Two jaws of a lifting gripper must close by the same amount. Each carries a module 2 rack, 20 mm wide, with a 20° pressure angle; one rack runs above your pinion and the other below, their pitch lines 24 mm from its axis. Each travels 100 mm.

The pinion turns on a bush, 32 mm outside and 20 long, which is pressed into it. A flange in front and a spacer behind, both 36 mm across, keep it in place with 0.2 mm of play each.

With the shaft upright it only evens out differences; with the shaft turned flat, each rack also pushes with about 270 N. With one jaw blocked, it passes a full 1,870 N from rack to rack. Light oil mist, about a million grips in its life. Five a year.

Pitch lines 24 mm from the axis and module 2 leave one answer for the teeth: 48 / 2 = 24. The jaws' travel turns it by 100 / 24 rad, or 239°.

With a jaw blocked, a single tooth carries 1,870 N. Over the full 20 mm face that is 1,870 / (20 × 2 × 0.34), about 140 MPa at its root, so I choose 42CrMo4 and leave it unhardened.

The root circle is 43 mm and the bore 32, so 5.5 mm of steel stands under the teeth to hold the pressed-in bush. The bore has 0.5 mm lead-ins at both ends for pressing. Seat and tip circle are turned in one chucking, and the teeth are hobbed on that seat, so that they run true to the bush. They are thinned for 0.15 mm of backlash, as two racks set by hand would otherwise bind.

The model, in build123d:

```python
"""Pinion."""

from math import acos, cos, pi, radians, sin, tan
from build123d import *

SIDES = (-1, 1)
LEAD_IN = 0.5
MODULE = 2
TEETH = 24
BACKLASH = 0.15
GEAR_W = 20
PITCH_R = MODULE * TEETH / 2
BUSH_OUT = 32


def outline(*points):
    return Polygon(*points, align=None)


def contour(start, steps, hollow=False):
    """(radius, z) along a row of (diameter, length) steps, with a lead-in on every edge that stands out."""
    out, z, way = [], start, -1 if hollow else 1
    for k, (d, length) in enumerate(steps):
        for near, at, into in ((k - 1, z, 1), (k + 1, z + length, -1)):
            rise = way * (d - steps[near][0]) / 2 if 0 <= near < len(steps) else 2 * LEAD_IN
            edge = min(LEAD_IN, rise)
            out += [(d / 2 - way * edge, at), (d / 2, at + into * edge)][::into] if edge > 0.3 else [(d / 2, at)]
        z += length
    return [p for p, q in zip(out, [None] + out) if p != q]


def turned(start, outside, inside=None):
    """The half section of a turned piece, to be revolved about z."""
    rim = contour(start, outside)
    core = contour(start, inside, hollow=True) if inside else [(0, start), (0, rim[-1][1])]
    with BuildSketch(Plane.XZ) as half:
        outline(*rim, *reversed(core))
    return half.sketch


PINION_BORES = [(BUSH_OUT, GEAR_W)]

base, root, tip = PITCH_R * cos(radians(20)), PITCH_R - 1.25 * MODULE, PITCH_R + MODULE
involute = lambda r: tan(acos(base / r)) - acos(base / r)
half = lambda r: (pi * MODULE / 2 - BACKLASH) / 2 / PITCH_R + involute(PITCH_R) - involute(max(r, base))
radii = [base + (tip - base) * (k / 5) ** 1.5 for k in range(6)]
flank = [(r * cos(half(r)), r * sin(half(r))) for r in radii]
with BuildSketch() as tooth:
    with BuildLine():
        Line(((root - 1) * cos(half(base)), (root - 1) * sin(half(base))), flank[0])
        Spline(*flank)
        mirror(about=Plane.XZ)
        ThreePointArc(flank[-1], (tip, 0), (flank[-1][0], -flank[-1][1]))
        Line(*[((root - 1) * cos(half(base)), s * (root - 1) * sin(half(base))) for s in SIDES])
    make_face()
with BuildPart() as pinion:
    with BuildSketch():
        Circle(root)
        with PolarLocations(0, TEETH):
            add(tooth.sketch)
    extrude(amount=GEAR_W)
    revolve(turned(0, [(2 * tip + 4, GEAR_W)], PINION_BORES), Axis.Z, mode=Mode.INTERSECT)

result = pinion.part
```
